Please design the plain bearing for the tail wheel of a scraper conveyor. Two of them, one in each hub, let the wheel turn on a fixed axle, which is hardened and ground to 19.88 mm.

From its outer end, the hub is bored 30 mm wide and 9.5 deep, then 25 mm wide for another 26.5. A shaft seal 7 mm wide also goes into the wide bore, outside the bearing. Grease arrives from the hub's inner end.

The wheel turns at 9 rpm, either way. If the belt jams while it runs in reverse, both runs of one chain can pull at 3450 N. The chain sits slightly outside the bearing, so one bearing then takes about 7200 N. Emulsion and fines are kept out by the seal. At 200 conveyors a year we use 400.

Slow turning under a high load, with grease at hand, suits a plain bronze bush. It is turned from CuSn12. The axle is hardened, so wear falls on the bush, which can be replaced.

The bore is 20 mm, 0.12 over the axle; pressing in takes up part of that. The body is 25 long and 25.05 across, a press fit of 0.05 in the hub. Its inner end tapers by 0.5 a side over 2, so that it enters straight.

A flange of 29 × 2 stops the bush on the step between the hub's two bores and sets its depth. It leaves 7.5 for the 7 wide seal.

Between its chamfers the bore bears over 26. In the worst jam that gives 7200 / (20 × 26) = 14 MPa, at a sliding speed of only 0.01 m/s.

The model, in build123d:

```python
"""Tail bush."""

import math
from build123d import *

AXLE_D = 20
BUSH_D = 25
BUSH_L = 25
BUSH_FLANGE = (29, 2)
PRESS = 0.05
Z = Vector(0, 0, 1)


def outline(plane, points):
    """A closed sketch through (u, v) or (u, v, corner radius)."""
    corners = []
    for k, point in enumerate(points):
        before, at, after = (Vector(*points[i % len(points)][:2]) for i in (k - 1, k, k + 1))
        if len(point) == 2:
            corners.append([at])
            continue
        a, b = (before - at).normalized(), (after - at).normalized()
        half = math.acos(a.dot(b)) / 2
        reach, depth = point[2] / math.tan(half), point[2] / math.sin(half) - point[2]
        corners.append([at + a * reach, at + (a + b).normalized() * depth, at + b * reach])
    with BuildSketch(plane) as sketch:
        with BuildLine():
            for corner, following in zip(corners, corners[1:] + corners[:1]):
                if len(corner) == 3:
                    ThreePointArc(*corner)
                Line(corner[-1], following[0])
        make_face()
    return sketch.sketch


def chamfered(points):
    """An outline through (u, v) or (u, v, chamfer); a negative chamfer stands for a fillet, and is handed on as the corner's radius."""
    corners = []
    for k, (u, v, *size) in enumerate(points):
        before, at, after = (Vector(*points[i % len(points)][:2]) for i in (k - 1, k, k + 1))
        if size and size[0] > 0:
            corners += [tuple(at + (other - at).normalized() * size[0])[:2] for other in (before, after)]
        else:
            corners.append((u, v, *map(abs, size)))
    return corners


def turned(profile, mode=Mode.ADD, axis=Z):
    """Revolves an outline of (radius, along) about Z or X."""
    revolve(outline(Plane.XZ if axis == Z else Plane.ZX, profile), Axis((0, 0, 0), axis), mode=mode)


def flanged_bush(bore, seat, length, flange, collar):
    """The section of a bush that is pressed in along -z up to its flange."""
    outside = (seat + PRESS) / 2
    return chamfered([(bore / 2, -length, 0.5), (outside - 0.5, -length), (outside, 2 - length), (outside, 0), (flange / 2, 0), (flange / 2, collar), (bore / 2, collar, 0.5)])


TAIL_BUSH = flanged_bush(AXLE_D, BUSH_D, BUSH_L, *BUSH_FLANGE)

with BuildPart() as bush:
    turned(TAIL_BUSH)

result = bush.part
```
